Students fit and remove a drone's moulded nylon propeller by hand, and this part, which stays in the hub for good, is what fastens it to the shaft. The hub is 9.5 mm high with a 10 mm bore and, at the top, a recess 14.3 mm wide and 1.5 mm deep; it stands on the shaft's 15 mm steel flange, from which an M6 x 0.75 right-hand stud rises 6.2 mm, threaded from 1.2 mm up. Thrust pulls the propeller upward with 13 N and the motor drives it counter-clockwise, seen from above, with up to 0.3 N m, in rain and sun; the top is in plain view, and 300 are made a year.

Nylon creeps under a thread or a clamped face, so the cap is a metal nut inside the hub, and it seats on the steel flange itself. I turn it from 6061 bar.

The body is 8.1 mm long, 0.1 mm more than the hub's height below its recess. An equal length would leave nothing for tolerance: a hub moulded 0.05 mm tall, or swollen by damp, would meet the flange first, and the nylon would be clamped after all. Pressed home, the cap carries the hub 0.1 mm clear of the flange, so that metal meets metal. The whole cap is 9.6 mm high, and its top still lies level with the hub's. The body is knurled to 10.09 mm and pressed into the 10 mm bore. At that radius the peak torque is 0.3/0.005 = 60 N, which the knurl carries. The air's drag holds the propeller back as the shaft turns, and so screws the cap down on its right-hand thread.

A head 14 mm across and 1.5 mm thick fills the recess. Thrust pushes the hub up against it, so the knurl need not hold the lift.

The thread runs 7.4 mm deep and the drilling 8.6 mm, so the stud never bottoms. The 1 mm left on top closes the cap against rain and leaves a plain round face. An ordinary drill's point, 2.625/tan 59° = 1.6 mm long, would break through it, so a flat-bottomed drill finishes the hole.

CAD program (CadQuery, mm):

```python
"""Hub cap."""

import cadquery as cq

LEAD_IN = 0.3
STUD_D = 6
STUD_PITCH = 0.75
HUB_T = 9.5
CAP_H = HUB_T + 0.1  # the body stands out below the hub, so that metal meets the flange first
CAP_D = 14
CAP_T = 1.5
CAP_KNURL = 10.09
CAP_TAPPED = 7.4
CAP_DRILLED = 8.6


def turned_part(profile, inside=()):
    """A piece revolved about z from its (radius, z) corners."""
    return cq.Workplane("XZ").polyline([*profile, *inside]).close().revolve(360, (0, 0), (0, 1))


CAP_OUTSIDE = [(CAP_KNURL / 2 - 0.4, 0), (CAP_KNURL / 2, 1), (CAP_KNURL / 2, CAP_H - CAP_T), (CAP_D / 2, CAP_H - CAP_T), (CAP_D / 2, CAP_H - 0.2), (CAP_D / 2 - 0.2, CAP_H)]

core = (STUD_D - STUD_PITCH) / 2

result = turned_part(CAP_OUTSIDE, [(0, CAP_H), (0, CAP_DRILLED), (core, CAP_DRILLED), (core, CAP_TAPPED), (STUD_D / 2, CAP_TAPPED), (STUD_D / 2, LEAD_IN), (STUD_D / 2 + LEAD_IN, 0)])
```
